Four flat quadcopter arms meet at the machine's centre, resting on a lower plate. Two dowel pins in that plate locate each arm, and end 0.5 mm below the arm's top. This part closes the joint from above.

From the centre, each arm runs out along a diagonal. It has M3 holes at 49.5 and 66.5 mm, 10 mm either side of its centreline. Posts of 6 mm diameter stand on this part at the inner holes and carry the battery deck; screw heads sit on it at the outer ones.

A stack of circuit boards, 41 by 40 mm and 30 mm high, stands in the middle on the lower plate and must come up past this part, with room for fingers and leads.

Twice full thrust is 13.8 N upward, 225 mm from the centre, on every arm. Expect damp and vibration. One per machine, 1,000 a year.

The boards claim the middle and the clamping happens at the corners, so the part becomes a ring. I rout it from 2.5 mm phenolic laminate, which won't short a lead that touches it.

The outside is 125 mm square with 20 mm corner cuts, leaving 7.7 mm beyond the centres of the outer screws. The window is 72 mm square. That gives 15 mm beside the boards, and still leaves about 3 mm of plate inside the deck posts' feet.

Thrust tries to lever each arm out of the joint and pushes this plate up at the outer screws: 13.8 × 175.5 / 17 = 142 N, shared by two of them. All sixteen screw holes are a plain 3.2 mm, because this plate only clamps and does not have to locate the arms.

A 4 mm notch runs from each window corner along the arm, with 2 mm radii where it leaves the window. The rim also has four small slots and two 6 mm holes.

The part in build123d (millimetres):

```python
"""Upper plate. A ring that clamps the arm roots; the board stack rises through its window."""

from build123d import *

M3_HOLE = 3.2
ARM_ANGLE = 45
POST_U, BOLT_U, BOLT_V = 49.5, 66.5, 10
PLATE_T, PLATE_W, PLATE_CUT, CORNER_R = 2.5, 125, 20, 1
WINDOW_W, WINDOW_R = 72, 2
NOTCH_W, NOTCH_U = 4, 62
RIM_Y, RIM_HOLE, RIM_SLOT_X, RIM_SLOT_L, RIM_SLOT_W = 54, 6, 14, 13, 3
QUARTERS = [(1, -1), (1, 1), (-1, 1), (-1, -1)]  # front right, rear right, rear left, front left


def on_arms(u, v):
    """Where a point of the arm lies in the frame, for each of the four arms."""
    point = Vector(u, -v).rotate(Axis.Z, ARM_ANGLE)
    return [(sx * point.X, sy * point.Y) for sx, sy in QUARTERS]


def square(pitch_x, pitch_y, x=0):
    return [(x + sx * pitch_x / 2, sy * pitch_y / 2) for sx, sy in QUARTERS]


POST_HOLES = on_arms(POST_U, BOLT_V) + on_arms(POST_U, -BOLT_V)
BOLT_HOLES = on_arms(BOLT_U, BOLT_V) + on_arms(BOLT_U, -BOLT_V)


def both_sides(x, y):
    return (x, y), (x, -y)


def octagon(width, cut):
    """A square with its corners cut off."""
    with BuildSketch() as outline:
        Rectangle(width, width)
        chamfer(outline.vertices(), cut)
        fillet(outline.vertices(), CORNER_R)
    return outline.sketch


with BuildPart() as plate:
    extrude(octagon(PLATE_W, PLATE_CUT), PLATE_T)
    with BuildSketch() as window:
        Rectangle(WINDOW_W, WINDOW_W)
        for angle in (ARM_ANGLE, -ARM_ANGLE):
            SlotOverall(2 * NOTCH_U, NOTCH_W, rotation=angle)
        fillet(window.vertices().sort_by_distance((0, 0, 0))[:8], WINDOW_R)
    extrude(amount=PLATE_T, mode=Mode.SUBTRACT)
    with BuildSketch():
        with Locations(*square(2 * RIM_SLOT_X, 2 * RIM_Y)):
            SlotOverall(RIM_SLOT_L, RIM_SLOT_W)
    extrude(amount=PLATE_T, mode=Mode.SUBTRACT)
    with Locations(*both_sides(0, RIM_Y)):
        Hole(RIM_HOLE / 2)
    with Locations(*POST_HOLES, *BOLT_HOLES):
        Hole(M3_HOLE / 2)

result = plate.part
```
